Where cables enter a robot's joint drive, dust must stay out and a tug must not reach the solder joints.

1. The opening is a notch in the drive's cover, 26 mm wide and 7 mm high, in a wall 7 to 8.5 mm thick. The housing's flat face closes it below; screwing the cover down closes it above.
2. One 5 mm power cable passes 6 mm to one side of the middle, and one 1.2 mm sensor lead 10.8 mm to the other side. Both run at half the notch's height.
3. The cables are threaded through before their ends are soldered.
4. Some grease and indoor dust, 5 to 35 °C outside, warmer within.
5. 350 a year.

A rubber block that the cover squeezes can both seal and grip. NBR stands the grease. At 350 a year I cut it from 6 mm sheet by laser, which needs no mould, and 6 mm is less than even the thinnest wall.

The outline is 26 × 7.8 mm: as wide as the notch but 0.8 mm higher, so closing the cover presses it by about a tenth. That tightens both holes on what passes through them.

The holes have the size of the cables, 5 mm and 1.2 mm, and lie 3.5 mm above the housing face. The fine one is too small to cut cleanly through 6 mm of rubber, so it is drilled. The holes are closed all round and not slit, which suits cables that are threaded first and leaves no path for dust.

CAD program (CadQuery, mm):

```python
"""Cable seal 1. Stands on z = 0, the housing's face, with holes along y for one power cable and for the sensor lead."""

import cadquery as cq

CABLE_D = 5
NOTCH_W = 26
NOTCH_H = 7
t, squeeze, lane, lead = 6, 0.8, 6, 10.8  # in the notch; the cover squeezes it onto the cables

height = NOTCH_H + squeeze

result = (
    cq.Workplane("XZ")
    .moveTo(0, height / 2)
    .rect(NOTCH_W, height)
    .moveTo(lead, NOTCH_H / 2)
    .circle(1.2 / 2)
    .moveTo(-lane, NOTCH_H / 2)
    .circle(CABLE_D / 2)
    .extrude(t / 2, both=True)
)
```
